Two proximity switches mark the ends of a press ram's travel, and each hangs from one of these plates in a 9 mm slot in the body tube's flat, so 600 are needed a year. From the switch's sensing spot, x along the slot and y across from its middle, the 8 g switch measures 23×8×8, reaches from x −19 to 4 and has M3 threads at (−8, 0) and (−14.5, 0); the flat has M3 threads at (±10, −7.6). The switch's mounting face must lie level with the flat, 1 mm of sensing gap depends on it, and the switch must slide at least 3 mm each way for setting, under a cover that leaves y −11.5 to 4.5 free, 13 mm high, where some oil mist gets in.

A flat plate is enough: its underside lies on the tube's flat and holds the switch's face at that same level, so the sensing gap needs no shims or bends.

Two slots, 11×3.4, lie over the M3 threads in the tube. They let the plate slide (11 − 3) / 2 = 4 mm each way along the ram, and hardly at all across it. Two 3.4 mm holes carry the switch.

The plate is 38×15 and runs from y −11 to 4, which leaves 0.5 to the cover on both sides. It rests on the flat along one side of the slot only, on a strip 6.5 wide, and reaches over the slot from there. For a switch of 8 g, 2 mm sheet is stiff enough.

I have it laser cut from 304 stainless. Outline, slots and holes come in one cut, and there is no coating for the screws to scrape off each time the switch is set.

The model, in build123d:

```python
"""Switch plate. Reaches over the slot with the switch under it; its own slots set the switching point"""

from build123d import *

CLEAR = {2: 2.4, 2.5: 2.9, 3: 3.4, 4: 4.5, 5: 5.5, 6: 6.6, 8: 9}
SWITCH = (23, 8, 8)
SWITCH_HOLES = [(-8, 0), (-14.5, 0)]
SWITCH_PLATE, PLATE_SCREWS, PLATE_SLOT_L = (38, 15, 2), [(-10, -7.6), (10, -7.6)], 11


def switch_plate_outline():
    with BuildSketch(mode=Mode.PRIVATE) as outline:
        with Locations((0, SWITCH[1] / 2)):
            RectangleRounded(*SWITCH_PLATE[:2], 1, align=(Align.CENTER, Align.MAX))
        with Locations(*PLATE_SCREWS):
            SlotOverall(PLATE_SLOT_L, CLEAR[3], mode=Mode.SUBTRACT)
        with Locations(*SWITCH_HOLES):
            Circle(CLEAR[3] / 2, mode=Mode.SUBTRACT)
    return outline.sketch


with BuildPart() as plate:
    extrude(switch_plate_outline(), SWITCH_PLATE[2])

result = plate.part
```
